The knuckle of a lifting arm is a welded box that carries a swinging jib. This part closes its front and also keeps a clamping collar inside from turning. Distances are from the jib's axis and from half the knuckle's height.

- Side plates: 96 mm apart and 346 high, front edges 56 mm forward.
- Bearing blocks inside end 46 mm forward.
- The collar's nose is 18 mm wide and 20 high, centred 33 mm to one side at half height. It ends 57 mm forward, and a hand lever must bear on the nose, never on this part.
- The collar floats on its drum and needs support from below.
- Holding torque: 100 N·m, either way.
- With the load swung aside, about 3 kN·m tilts the knuckle.
- 60 a year.

Closing the open side makes the knuckle a stiffer box against the tilting moment. A plain plate does that: 96 × 346 mm, fitting between the side plates and welded to them. At 10 mm thick it fills the step from the blocks to the side plates' edges, and the nose stands 1 mm proud for the lever.

The collar is held by a window, 18.5 mm wide and 20.5 high. The 0.25 mm at each side lets the collar centre itself on its drum. All the height's play is above the nose, so the window's lower edge carries the collar at the right height.

At 51 mm from the axis, 100 N·m is about 2 kN sideways. On 20 × 10 mm of window edge that is 10 N/mm². The part is laser-cut from S355, window included, and needs no machining.

CAD program (build123d, mm):

```python
"""Knuckle front, laid flat: z = 0 is its back face, 46 mm forward of the jib's axis; x runs sideways from that axis, toward the nose, and y up from half the knuckle's height."""

from build123d import *

LINK_GAP = 270
KNUCKLE_T, KNUCKLE_GAP = 10, 96
KNUCKLE_TOP = 38
KNUCKLE_FOOT = -LINK_GAP - KNUCKLE_TOP
BRAKE_Y = 33
BRAKE_H = 20
BRAKE_LUG = (-16, 18)
WINDOW_PLAY = 0.5
LOW = (Align.CENTER, Align.CENTER, Align.MIN)
CUT = Mode.SUBTRACT


def block(long, wide, z0, z1, mode=Mode.ADD):
    with Locations((0, 0, min(z0, z1))):
        Box(long, wide, abs(z1 - z0), align=LOW, mode=mode)


with BuildPart() as front:
    block(KNUCKLE_GAP, KNUCKLE_TOP - KNUCKLE_FOOT, 0, KNUCKLE_T)
    with Locations((BRAKE_Y, WINDOW_PLAY / 2)):  # keys the brake collar's nose
        block(BRAKE_LUG[1] + WINDOW_PLAY, BRAKE_H + WINDOW_PLAY, 0, KNUCKLE_T, CUT)

result = front.part
```
